This is the turning tube of a conveyor's drive pulley, 588 mm long, whose flat belt has to stay central without side guides. At 90 rpm the belt should run at 0.95 to 1.2 m/s on a 6 mm rubber cover bonded to the tube, with at most 260 mm over the cover, while both strands together pull with 11,500 N. An end housing is pressed into each end: its ground spigot is 206.1 mm across and 44 mm long, its 214.5 mm rim stands against the tube's end, and its O-ring, 35 mm in from there, stands 208 mm across before it is squeezed; inside, a stationary motor of 174 mm diameter needs room for an oil scoop beside it, and 3,000 tubes are wanted a year in several lengths.

Belt speed sets the diameter. With 216 mm of steel and 6 mm of rubber the pulley is 228 mm, and π × 0.228 × 90 / 60 = 1.07 m/s.

The middle third is cylindrical and both ends taper to 214.5 mm. A belt climbs toward the larger diameter, so this crown keeps it central, and the ends come flush with the housings' rims.

I turn the shell from S235 tube, 220 × 9 mm, which suits any length and takes the scoop's weld. The wall is chosen for the seats. An 8 mm tube that came 10% thin and 1.1 mm over diameter would have a 206.7 mm bore, and the 206 mm seats wouldn't clean up. Bending hardly matters: 11,500 × 588 / 8 = 845,000 N mm gives about 4 N/mm² in the 7 mm wall.

Each seat is 50 mm deep and ground, 0.1 mm smaller than its spigot. The mouth opens to 210 mm at 20 degrees, 1 mm a side wider than the O-ring, so the ring is squeezed gradually and not cut.

The part in OpenSCAD (millimetres):

```openscad
// Shell.

$fn = 360;

FACE = 600;  // over both end housings
CROWN_D = 216;  // a cylindrical middle third and two cones centre the belt
END_D = 214.5;
RIM = 6;  // each end housing's flange, which stays bare
SHELL_L = FACE - 2 * RIM;
TUBE_BORE = 202;
SEAT_D = 206;  // bored for the end housings
SEAT_L = 50;
MOUTH_D = 210;  // a ramp that opens 1 a side wider than the O-ring stands
MOUTH_ANGLE = 20;

// The shell's crowned line.
crown = [
    [END_D / 2, 0],
    [CROWN_D / 2, SHELL_L / 3],
    [CROWN_D / 2, 2 * SHELL_L / 3],
    [END_D / 2, SHELL_L]
];

lead_in = (MOUTH_D - SEAT_D) / 2 / tan(MOUTH_ANGLE);
seat = [
    [MOUTH_D / 2, 0],
    [SEAT_D / 2, lead_in],
    [SEAT_D / 2, SEAT_L],
    [TUBE_BORE / 2, SEAT_L + 1]
];

module shell() {
    rotate_extrude()
        polygon(concat(
            crown,
            [for (p = seat) [p[0], SHELL_L - p[1]]],
            [for (i = [len(seat) - 1 : -1 : 0]) seat[i]]
        ));
}

shell();
```
